- Catches a drone's folding arm and holds it, open for flight or folded for transport, without tools.
- Datum: axis of the seated arm, a 16 mm carbon tube (±0.05), level and midway between two plates 21 mm apart.
- The tube swings in sideways about an upright pivot, 54.5 mm along the tube (62 mm when folded), and must stop on the datum.
- On the far side, both 2 mm plates have 2.7 mm holes at 9 and 17 mm from the datum. The lower one also has a 5.2 x 2.3 mm slot at 13 mm, its length along the tube.
- In flight the tube pushes up with 80 N.
- A hand 292 mm from the pivot should free it with roughly 10 N.
- 16,000 a year.

The tube has to snap past something springy, again and again, and then bear on it with 80 N. Glass-filled nylon does both, and one moulding can be jaw, stop and bracket.

The bore is 15.8 mm, so the jaws stay pressed on the tube, and the mouth is 15.2 mm, so each jaw springs 0.4 mm as the tube passes. I estimate 1.3% strain and release near 3 N m, to be tested. The jaws thin from 1.8 mm over the tube to 0.8 mm at the tips and widen from 8 to 9.6 mm. Above and below the tube's axis they stand 0.8 mm clear of the plates, and more toward the tips, so they can open. The lips flare to 16.2 mm to guide the tube in, and the closed back stops it.

The tail fills the 21 mm gap, with two 4.8 mm deep insert holes in each face. An open notch between them keeps the walls thin for moulding. A 1.5 mm peg drops into the slot and sets the position before any screw is tight.

The model, in build123d:

```python
"""Clip."""

import math
from build123d import *

TUBE_D = 16  # standard 16 x 14 carbon tube
INSERT_D = 3.5
DRAFT = 1
GAP = 21
CLIP_T, CLIP_JAW_T = 8, 9.6
CLIP_TAIL, CLIP_JAW = 21, 8.5
CLIP_SCREWS = (9, 17)
CLIP_SQUEEZE = 0.1  # each jaw is drawn so far into the seated tube, and presses on it with about 80 N
CLIP_THROAT, CLIP_MOUTH, CLIP_LEAD_IN = 3.5, 15.2, 16.2
CLIP_JAW_ROOT, CLIP_JAW_WALL, CLIP_TIP_WALL = 6, 1.8, 0.8
CLIP_NOTCH_W, CLIP_NOTCH_AT = 8.4, 15.7
CLIP_INSERT_DEPTH = 4.8
PEG_AT = sum(CLIP_SCREWS) / 2
PEG_L = 5
PEG_W = 2.1
PEG_H = 1.5
LEAD_IN = 0.4
HIGH = (Align.CENTER, Align.CENTER, Align.MAX)


def both_sides(half):
    """A closed outline from its half on one side of the x axis."""
    return [*half, *[(x, -y) for x, y in reversed(half) if y]]


def outline(points, radius=0):
    """A face through the points, anticlockwise, with rounded corners."""
    turning = sum(a[0] * b[1] - b[0] * a[1] for a, b in zip(points, [*points[1:], points[0]]))
    with BuildSketch(mode=Mode.PRIVATE) as shape:
        Polygon(*(points if turning > 0 else points[::-1]), align=None)
        if radius:
            fillet(shape.vertices(), radius)
    return shape.sketch


def facing(origin, way, x_dir=(1, 0, 0)):
    return Plane(origin, x_dir=x_dir, z_dir=way)


DOWN = (0, 0, -1)


def tail_insert_holes():
    """Two holes for inserts in each face of the clip that meets a plate."""
    with BuildPart(mode=Mode.PRIVATE) as holes:
        with Locations(*[facing((x, 0, side * GAP / 2), (0, 0, side)) for side in (1, -1) for x in CLIP_SCREWS]):
            Cylinder(INSERT_D / 2, CLIP_INSERT_DEPTH, align=HIGH)
    return holes.part


def tail_peg():
    """The peg under the clip, with a lead-in."""
    with BuildPart(mode=Mode.PRIVATE) as peg:
        with BuildSketch(facing((PEG_AT, 0, -GAP / 2), DOWN)):
            SlotOverall(PEG_L, PEG_W, rotation=90)
        extrude(amount=PEG_H, both=True)
        chamfer(peg.faces().sort_by(Axis.Z)[0].edges(), LEAD_IN)
    return peg.part


r, top = TUBE_D / 2 - CLIP_SQUEEZE, GAP / 2
# A straight ramp runs from the bore to the throat of each jaw
reach = CLIP_THROAT + CLIP_SQUEEZE
ramp = math.atan2(reach, CLIP_MOUTH / 2) - math.acos(r / math.hypot(reach, CLIP_MOUTH / 2))
foot, throat = (CLIP_SQUEEZE - r * math.sin(ramp), r * math.cos(ramp)), (-CLIP_THROAT, CLIP_MOUTH / 2)
with BuildPart() as clip:
    with BuildSketch(Plane.XZ) as profile:
        jaw = [(-CLIP_JAW, CLIP_LEAD_IN / 2), (-CLIP_JAW, CLIP_LEAD_IN / 2 + CLIP_TIP_WALL), (0, r + CLIP_JAW_WALL), (CLIP_JAW_ROOT, top), (CLIP_TAIL, top)]
        add(outline(both_sides([foot, throat, *jaw])))
        with Locations((CLIP_SQUEEZE, 0)):
            Circle(r, mode=Mode.SUBTRACT)
        with Locations((CLIP_NOTCH_AT + CLIP_TAIL / 2, 0)):
            SlotCenterToCenter(CLIP_TAIL, CLIP_NOTCH_W, mode=Mode.SUBTRACT)
        fillet(profile.vertices().group_by(Axis.X)[-1], 1)
        fillet(profile.vertices().group_by(Axis.X)[0], 0.3)
    extrude(amount=CLIP_JAW_T / 2, both=True, taper=DRAFT / 2)
    # The jaws widen toward their tips
    with BuildSketch():
        add(outline(both_sides([(-CLIP_JAW, CLIP_JAW_T / 2), (CLIP_JAW_ROOT, CLIP_T / 2), (CLIP_TAIL, CLIP_T / 2)])))
    extrude(amount=GAP, both=True, mode=Mode.INTERSECT)
    add(tail_peg())
    add(tail_insert_holes(), mode=Mode.SUBTRACT)

result = clip.part
```
